An upright 30 mm slot profile carries a robot's head and stands on a 4.76 mm plate, held by four small screws only 23 mm apart. A brace is wanted on its left and right, which also carries a shelf 70 mm above the plate with a 0.5 kg router. From the profile's axis, the plate has 5.5 mm holes at x = ±33 and y = ±48 mm, to be screwed from below. The shelf has 4.5 mm holes at x = ±33 and y = ±9, screwed from above. The profile's 8 mm slots take M5 hammer nuts at any height. A cable grommet begins 55 mm from the axis, and a tray 10 mm above the plate leaves a window of 190 by 150 mm. Pushes on the head bring up to 40 N m, fore and aft, to the foot. Twenty a year.

The brace must spread 40 N m over the plate and end in a flat for the shelf, and a channel does both. It is laser-cut from 2.28 mm aluminium and bent twice: a web 70 mm high against the profile, and two flanges of 30 mm.

It is 130 mm long, so its foot screws stand 96 mm apart instead of 23. With two braces each screw then takes 40 N m / 0.096 m / 2 = 208 N. Eighteen millimetres out from the web, that bends a strip of flange 34 mm wide to about 127 MPa, two thirds of the alloy's yield.

Clinch nuts sit in both flanges, so that each screw is tightened from below the plate or above the shelf, with no spanner to hold on its nut. Two M5 screws, 18 and 52 mm up, hold the web to the profile's slot. The flanges end 45 mm from the axis, clear of the grommet.

The part in FreeCAD (millimetres):

```python
"""Mast cheek. A channel on each side of the mast: it braces the mast and carries the shelf.

x = 0 is the face of the mast (the slot profile), 15 mm from its axis; z = 0 is the top of the plate."""

import FreeCAD as App
import Part
from FreeCAD import Vector

BRACKET = 2.28
BEND_R = 2.5
CLEAR = {2: 2.4, 3: 3.4, 4: 4.5, 5: 5.5}  # ISO 273 medium
CLINCH = {4: (5.4, 7.9), 5: (6.4, 8.7)}  # shank and body of self-clinching nuts
CHEEK = (130, 70, 30)  # long, high, flange
CHEEK_BOLTS = (18, 52)  # heights
CHEEK_FOOT_SCREWS = (18, 48)  # from the mast's face, fore and aft
CHEEK_TOP_SCREWS = (18, 9)


def bend_edges(shape, x):
    """The edges along y, at this distance from the mast's face."""
    return [e for e in shape.Edges if abs(e.CenterOfMass.x - x) < 1e-4 and abs(e.CenterOfMass.y) < 1e-4]


length, height, flange = CHEEK
cheek = Part.makeBox(flange, length, height, Vector(0, -length / 2, 0))
cheek = cheek.cut(
    Part.makeBox(flange, length + 2, height - 2 * BRACKET, Vector(BRACKET, -length / 2 - 1, BRACKET))
)
cheek = cheek.makeFillet(BEND_R + BRACKET, bend_edges(cheek, 0))
cheek = cheek.makeFillet(BEND_R, bend_edges(cheek, BRACKET))

holes = []
for side in (-1, 1):
    foot = Vector(CHEEK_FOOT_SCREWS[0], side * CHEEK_FOOT_SCREWS[1], -BRACKET)
    holes.append(Part.makeCylinder(CLINCH[5][0] / 2, 3 * BRACKET, foot))
    top = Vector(CHEEK_TOP_SCREWS[0], side * CHEEK_TOP_SCREWS[1], height - 2 * BRACKET)
    holes.append(Part.makeCylinder(CLINCH[4][0] / 2, 3 * BRACKET, top))
for z in CHEEK_BOLTS:
    holes.append(Part.makeCylinder(CLEAR[5] / 2, 3 * BRACKET, Vector(-BRACKET, 0, z), Vector(1, 0, 0)))

result = cheek.cut(holes)
Part.show(result)
```
